This plate closes the air clamp at the back of a CNC rotary table, forms its cylinder, and is the foot when the table lies with its spindle upright, under 8.8 kN of thrust, 50 kg of work and the table's own 29 kg. Measured back from the housing's rear face, which has a 144 mm bore, eight M5 threads on a 156 mm circle and a 5 mm air passage on that circle between two of them, a ring piston for 140 and 90 mm bores rests on a step at 9 mm, ends at 17 mm and moves 1.1 mm forward at 5 bar; the spindle's 35 mm neck ends at 26.5 mm and needs a 35×52×7 mm seal against coolant. The housing's heel reaches 25 mm and must stay clear of the machine's bed, a sub-plate takes four M8 screws on 115 mm, and 1,200 are needed a year.

One piece does all three jobs. Its base, 144 mm across, stands 27 mm behind the housing's face, 2 mm beyond the heel. The screws sit in a lower rim of 168 mm, 12 mm below the base, with their heads sunk. Air pushes the plate off with π/4 × (140² − 90²) × 0.5 = 4.5 kN, or 560 N for each of eight screws.

A spigot 143.8 mm across and 1.5 mm long enters the housing's bore and centres the plate, and with it the shaft seal, to 0.1 mm. Air comes in by a drilling from the joint, where an O-ring seals it, and a cross hole to the step, plugged outside.

The M8 threads are 10 mm deep, and their drill points stop 3.5 mm short of the cylinder. Two M6 threads jack the plate off.

C45 bar is turned and drilled. Both bores are ground for the O-rings and the base for flatness; nickel plating then protects them from coolant.

CAD program (OpenSCAD, mm):

```openscad
// Rear plate. The clamp's cylinder, laid on the housing in flange sealant. Its shaft seal faces outward, against the coolant.
// z is measured back from the spindle's face; the housing's rear face lies at z = 135.

$fn = 96;
eps = 0.01;

PITCH = [[4, 0.7], [6, 1], [8, 1.25]];
CLEAR = 5.5;        // M5
COUNTERBORE = 9.5;  // M5
POINT = 0.3;  // height of a drill's point, in diameters

BACK = 135;
TAIL_SEAL_D = 52;
TAIL_SEAL_Y = 154.5;
BRAKE_D = 144;
PISTON_D = 140;
PISTON_END = 144;
// the piston is stepped, so that both its O-rings run in plain ground bores
SKIRT_D = 90;
SKIRT_END = 152;
PLATE_D = 168;
PLATE_Y = 133.5;
RIM_END = 150;
PLATE_CIRCLE = 156;
// for face-up work the table lies on this ground face, which stands out beyond all else
BASE_D = 144;
PLATE_END = 162;
BASE_CIRCLE = 115;
AIR_ANGLE = -22.5;
AIR_Y = 143;
PLATE_AIR_SEAT = [9, 1.2];  // for an O-ring 6 x 1.5

// Outlines as [diameter, z, chamfer]
OUTSIDE = [
    [BRAKE_D - 0.2, PLATE_Y, 0.3], [BRAKE_D - 0.2, BACK],
    [PLATE_D, BACK, 0.3], [PLATE_D, RIM_END, 0.5],
    [BASE_D, RIM_END], [BASE_D, PLATE_END, 0.5]
];
BORE = [
    [PISTON_D, PLATE_Y, 0.7], [PISTON_D, PISTON_END],
    [SKIRT_D, PISTON_END, 0.7], [SKIRT_D, SKIRT_END + 0.5],
    [44, SKIRT_END + 0.5, 0.3], [44, TAIL_SEAL_Y],
    [TAIL_SEAL_D, TAIL_SEAL_Y], [TAIL_SEAL_D, PLATE_END, 0.7]
];

function spaced(n, first = 0) = [for (k = [0 : n - 1]) first + 360 * k / n];

// The points of a turned outline with its chamfers worked in.
function chamfered(line, outside = true) =
    let (
        way = outside ? -1 : 1,
        last = line[len(line) - 1],
        ends = concat(
            [[line[0][0] + 10 * way, line[0][1]]],
            line,
            [[last[0] + 10 * way, last[1]]]
        )
    )
    [for (i = [1 : len(line)])
        let (d = ends[i][0], z = ends[i][1], c = len(ends[i]) > 2 ? ends[i][2] : 0)
        each (c > 0
            ? [for (to = [ends[i - 1], ends[i + 1]])
                let (share = c / norm([(to[0] - d) / 2, to[1] - z]))
                [d + (to[0] - d) * share, z + (to[1] - z) * share]]
            : [[d, z]])
    ];

module turned(outside, bore) {
    inside = chamfered(bore, false);
    points = concat([for (i = [len(inside) - 1 : -1 : 0]) inside[i]], chamfered(outside));
    rotate_extrude($fn = 360)
        polygon([for (p = points) [p[0] / 2, p[1]]]);
}

// A pointed hole along +z from its mouth; steps are [diameter, depth], widest first.
module drill(steps) {
    last = steps[len(steps) - 1];
    rotate_extrude()
        polygon(concat(
            [[0, -eps]],
            [for (i = [0 : len(steps) - 1])
                each [[steps[i][0] / 2, i == 0 ? -eps : steps[i - 1][1]],
                      [steps[i][0] / 2, steps[i][1]]]],
            [[0, last[1] + POINT * last[0]]]
        ));
}

// Under a thread the drill leaves two pitches for the tap's lead.
module tapped(m, depth) {
    pitch = lookup(m, PITCH);
    drill([[m, depth], [m - pitch, depth + 2 * pitch]]);
}

module on_circle(d, angles, z) {
    for (a = angles)
        rotate([0, 0, a]) translate([d / 2, 0, z]) children();
}

module plate_holes() {
    on_circle(PLATE_CIRCLE, spaced(8), RIM_END)
        rotate([180, 0, 0]) drill([[COUNTERBORE, 6.5], [CLEAR, RIM_END - BACK]]);
}

module plate_jacking_taps() {
    on_circle(PLATE_CIRCLE, spaced(2, 22.5), RIM_END)
        rotate([180, 0, 0]) tapped(6, RIM_END - BACK + 1);
}

// for a sub-plate, in face-up work
module base_taps() {
    on_circle(BASE_CIRCLE, spaced(4, 45), PLATE_END)
        rotate([180, 0, 0]) tapped(8, 10);
}

module plate_air_hole() {
    on_circle(PLATE_CIRCLE, [AIR_ANGLE], BACK)
        drill([PLATE_AIR_SEAT, [3.5, AIR_Y - BACK + 1.5]]);
}

// Cross hole into the cylinder, its mouth tapped M4
module plate_cross_hole() {
    on_circle(PLATE_D, [AIR_ANGLE], AIR_Y)
        rotate([0, -90, 0]) drill([[4, 5], [3.3, 16]]);
}

difference() {
    turned(OUTSIDE, BORE);
    plate_holes();
    plate_jacking_taps();
    base_taps();
    plate_air_hole();
    plate_cross_hole();
}
```
